Switchgear is wired on the bench and then goes into its box as one unit. Design the plate that it sits on. The datum is the plate's centre.

- The box has four M8 weld studs at ±370 mm across and ±165 mm up; allow for scatter.
- The mouth that it must pass is 858 × 498 mm.
- A 790 mm DIN rail is bolted on 65 mm below the centre, with M5 bolts at -380, 0 and 380.
- An isolator switch is bolted on 105 mm above the centre, with M5 bolts at -375 and -215.
- The M5 bolts are 10 mm long, with nuts behind the plate.
- Devices weigh about 5 kg in all.
- Dry enclosure; 300 a year; no paint shop time, please.

The nuts behind the plate are what shapes it: it can't lie flat on the box. I fold it into a shallow hat, with the middle 15 mm high and a 32 mm foot along the top and bottom. That leaves 13.5 mm behind the sheet, and a bolt's end stands out by no more than about 7.5 mm.

The material is 1.5 mm galvanised steel, laser cut and bent, which needs no paint in a dry box. The two steps also stiffen the plate along its length, ample for 5 kg.

At 800 × 360 mm it passes the mouth with room for hands. The feet carry four 12 mm holes for the M8 studs. Each stud has a 9 mm weld collar at its root, which sits inside the hole, so 1.5 mm of scatter either way is taken up, and flange nuts cover the gap. Five 5.5 mm holes in the raised part take the rail and the switch.

The part in CadQuery (millimetres):

```python
"""Mounting plate."""

import cadquery as cq

SKIN = 1.5
M5_HOLE = 5.5
STUD_HOLE = 12
ISOLATOR_AT = (-295, 170)
SWITCH_BOLTS = 160
BOARD_STUDS = (740, 330)
BOARD_Y = 65
BOARD_W, BOARD_H, BOARD_RISE, BOARD_FOOT, DIN_SCREW_X = 800, 360, 15, 32, (-380, 0, 380)

BOARD_SCREWS = [(x, -BOARD_Y) for x in DIN_SCREW_X] + [(ISOLATOR_AT[0] + x, ISOLATOR_AT[1] - BOARD_Y) for x in (-SWITCH_BOLTS / 2, SWITCH_BOLTS / 2)]

foot, rise, low = BOARD_H / 2 - BOARD_FOOT, BOARD_RISE - SKIN / 2, SKIN / 2
outer, inner = foot + SKIN / 2, foot - SKIN / 2

# Folded section, drawn with sharp corners
plate = (
    cq.Workplane("YZ")
    .polyline([
        (-BOARD_H / 2, 0),
        (-inner, 0),
        (-inner, BOARD_RISE - SKIN),
        (inner, BOARD_RISE - SKIN),
        (inner, 0),
        (BOARD_H / 2, 0),
        (BOARD_H / 2, SKIN),
        (outer, SKIN),
        (outer, BOARD_RISE),
        (-outer, BOARD_RISE),
        (-outer, SKIN),
        (-BOARD_H / 2, SKIN),
    ])
    .close()
    .extrude(BOARD_W / 2, both=True)
)

# Bends: the inside radius is one thickness, the outside radius two
plate = (
    plate.edges("|X")
    .filter(lambda e: low < e.Center().z < rise and abs(e.Center().y) < BOARD_H / 2 - 1)
    .fillet(SKIN)
)
plate = (
    plate.edges("|X")
    .filter(lambda e: not low < e.Center().z < rise and abs(e.Center().y) < BOARD_H / 2 - 1)
    .fillet(2 * SKIN)
)

plate = (
    plate.copyWorkplane(cq.Workplane("XY", origin=(0, 0, BOARD_RISE)))
    .rarray(*BOARD_STUDS, 2, 2)
    .hole(STUD_HOLE)
)
plate = (
    plate.copyWorkplane(cq.Workplane("XY", origin=(0, 0, BOARD_RISE)))
    .pushPoints(BOARD_SCREWS)
    .hole(M5_HOLE)
)

result = plate
```
